This part joins the turning half of a drone's rotor motor to its bearings, at up to 2300 rpm and 420 N of upward pull; torque passes from bell to hub without it. Measured up from the lower bearing's underside, two 17 x 35 x 10 bearings sit at 0 to 10 and 38 to 48 mm with a loose spacer between their inner rings, the aluminium bell has a 17 mm bore from 48 to 65, and the rotor hub above it centres on a 22 mm bore. The inner rings must be clamped against the bell from below, where a tool can reach; rain and spray reach the motor, and 800 are made yearly.

The pull tries to lift the bell off, so I give the shaft a head. It is 21.96 mm across and 4 mm high, rests on the bell's top face at 65 mm, and also centres the hub. The lift then presses the bell against a shoulder instead of relying on the press fit.

Below it, the shaft is 17.03 mm in the bell for a firm press, and 17.01 mm through both bearings for a light one. The step between them lets the bearing seat pass the bell's bore more easily.

The lower end stops 0.3 mm inside the bearing, so that a washer clamps the rings and not the shaft. An M6 thread 15 mm deep takes its screw, with the tap drill 3 mm deeper. At 420 N the screw's 20 mm² sees only 21 MPa from lift.

I turn it from tempered 420 stainless, which stands the wet, and grind the seats because their fits lie within hundredths.

The part in FreeCAD (millimetres):

```python
"""Motor shaft. z points up, and the lower bearing's underside lies at z = 34."""

import FreeCAD as App
import Part
from FreeCAD import Vector

PITCH = {2: 0.4, 3: 0.5, 4: 0.7, 5: 0.8, 6: 1, 8: 1.25, 10: 1, 20: 1.5}  # from M10 on, fine threads
BELL_TOP = 99
SHAFT_D = 17
BEARING_W = 10
BEARING_Z = (34, 72)
PILOT_D = 22
PRESS = 0.03
Z = Vector(0, 0, 1)

BASE_TOP = BEARING_Z[1] + BEARING_W
SHAFT_END, SHAFT_SEAT = BEARING_Z[0] + 0.3, SHAFT_D + 0.01  # k5
SHAFT_PROFILE = [(0, SHAFT_END), (SHAFT_D / 2 - 0.6, SHAFT_END), (SHAFT_SEAT / 2, SHAFT_END + 1.5), (SHAFT_SEAT / 2, BASE_TOP + 1), ((SHAFT_D + PRESS) / 2, BASE_TOP + 2), ((SHAFT_D + PRESS) / 2, BELL_TOP),
                 (PILOT_D / 2 - 0.02, BELL_TOP), (PILOT_D / 2 - 0.02, BELL_TOP + 3.5), (PILOT_D / 2 - 0.5, BELL_TOP + 4), (0, BELL_TOP + 4)]
SHAFT_THREAD = (6, 15)  # diameter, depth

points = [Vector(x, 0, z) for x, z in SHAFT_PROFILE]
profile = Part.Face(Part.makePolygon(points + points[:1]))
shaft = profile.revolve(Vector(0, 0, 0), Z, 360)

# A blind thread has its tap drill three pitches deeper.
d, depth = SHAFT_THREAD
at = Vector(0, 0, SHAFT_END)
shaft = shaft.cut(Part.makeCylinder(d / 2, depth, at, Z))
shaft = shaft.cut(Part.makeCylinder((d - PITCH[d]) / 2, depth + 3 * PITCH[d], at, Z))

result = shaft
Part.show(result)
```
